During launch, three pins hold a steerable dish antenna still. Each pin enters an arm that stands on the dish's back plate; this is that arm, three a year.

Origin: the point where the dish's two tilt axes cross. The back plate, 6061-T6, has its face 137.3 mm below and reaches out to radius 100 mm there. The 9.8 mm pin comes inward along a radius at the origin's height, from a fixed post whose face is at radius 163 mm, and its tip reaches 151 mm. The posts come down from above and end 20 mm below the origin's height. The pin runs in a bush 12 mm outside and 20 mm long.

A pin pushes with up to 1.5 kN, in any direction square to itself. Once it is pulled, the dish tilts 32° about both axes, and the arm must pass the posts.

To pass the posts at every tilt, the tip must stay inside a ball of 163 mm radius. Its face is at 160 mm, 24 mm high and 30 mm wide, so the corners reach 161.1 mm. The foot's outer corners are outside that ball, at 166 mm, but whatever is outside it stays at least 25 mm below the origin's height at full tilt, and so passes under the posts' ends.

From the tip the arm leans inward to a foot between radius 62 and 92 mm, on the plate. It is milled from 30 mm 6061-T6 plate, from both flat sides, and welded to the back plate, since bolts would need a wider foot. The weld costs strength: I allow 110 MPa.

The weakest section is the root, 30 × 24.8 mm square to the lean. A sideways 1.5 kN at 158 mm gives 1,500 × 158 / 3,720 = 64 MPa. An upright one, at 78.5 mm, gives 1,500 × 78.5 / 3,075 = 38 MPa. The worst push slants between the two and gives √(64² + 38²) = 74 MPa at a corner of the root, within the 110.

The 12 mm bush seat goes right through the 20 mm tip and is reamed. Both knees have 8.5 mm radii, to suit the cutter.

The model, in CadQuery:

```python
"""Cradle horn. Its origin is the gimbal's centre; its tip keeps inside the ball that the lock posts stand round, so it passes them at every tilt."""

import cadquery as cq

PLATE = 12.7
CUTTER_R = 8.5  # radius of both knees
BUSH_D = 12
DISH_DROP = 150
LOCK_R = 160
CRADLE_DROP = DISH_DROP - PLATE
HORN_THICK, HORN_ROOT, HORN_TIP, HORN_KNEES = 30, (62, 92), (20, 24), (22, 70)

back, half = LOCK_R - HORN_TIP[0], HORN_TIP[1] / 2
side = [
    *((r, -CRADLE_DROP) for r in HORN_ROOT),
    (back, -HORN_KNEES[1]),
    (LOCK_R, -half),
    (LOCK_R, half),
    (back, half),
    (back, -HORN_KNEES[0]),
]
knees = cq.selectors.BoxSelector(
    (back - 1, -1, -HORN_KNEES[1] - 1), (back + 1, 1, -HORN_KNEES[0] + 1)
)

horn = (
    cq.Workplane("XZ")
    .polyline(side)
    .close()
    .extrude(HORN_THICK / 2, both=True)
    .edges("|Y")
    .edges(knees)
    .fillet(CUTTER_R)
    .faces(">X")
    .workplane(origin=(LOCK_R, 0, 0))
    .hole(BUSH_D, HORN_TIP[0])
)

result = horn
```
